The hand loop of a walker ends in two slanting legs, and each has to stand on a level, round post 28 mm across. The datum is the point where the leg's axis meets the post's top face. The leg is steel tube, 34.9 mm outside and 31.9 mm inside, slanting 36.2° from upright; it stops 13 mm up its axis from the datum. An M8 bolt comes up square through the post's middle and reaches 12 mm above its top; the post may be moved up to 8 mm sideways to suit. A force sensor below is rated for 500 N, so the joint must be free of play. The need is 40 a year.

A slanting tube must end in a level face with a thread square to that face. A solid bar in the tube's end gives both: mild steel, 31.75 mm across, sawn at the slant, then drilled and tapped M8. It is welded to the tube, which leaves no play.

The bar reaches 32 mm up the axis from the datum. The first 13 mm is bare and 19 mm sits in the tube, enough to line the two up for welding. That is on the axis: on the underside of the lean the slanted cut leaves only 13 - 11.6 = 1.4 mm bare, so the weld there is filed flush with the seat, or it could hold the post off.

The slanted cut makes the seat an oval of 31.75 x 39.4 mm. The thread is 17 mm deep and upright, while the bar leans away from it by 12.4 mm over that depth. So the thread starts 5 mm from the datum, towards the lean, and ends 7.4 mm on the other side of the axis, with sound metal all round. At 5 mm the 28 mm post also still lies within the oval's length: 5 + 14 = 19 mm against 19.7.

CAD program (OpenSCAD, mm):

```openscad
// Handle plug. The origin is the datum; z runs up the leg's axis, so the level seat appears here as a slanted cut.

$fn = 96;
eps = 0.01;

TRAY_H = 55;
HANDLE_TOP = [99, -116, 196];
HANDLE_FOOT = [168, -42, TRAY_H + 3];
PLUG_D = 31.75;
PLUG_L = 32;

HANDLE_WAY = (HANDLE_TOP - HANDLE_FOOT) / norm(HANDLE_TOP - HANDLE_FOOT);
HANDLE_SLANT = acos(HANDLE_WAY.z);
PLUG_BOLT_X = 5;
PLUG_THREAD_L = 17;
PLUG_THREAD_D = 8;

module plug_seat() {
    rotate([0, -HANDLE_SLANT, 0]) children();
}

difference() {
    translate([0, 0, -20]) cylinder(d = PLUG_D, h = PLUG_L + 20);

    plug_seat() {
        // everything below the seat
        translate([-PLUG_D, -PLUG_D, -2 * PLUG_D]) cube(2 * PLUG_D);

        // blind bolt hole, square to the seat
        translate([PLUG_BOLT_X, 0, -eps])
            cylinder(d = PLUG_THREAD_D, h = PLUG_THREAD_L + eps);
    }
}
```
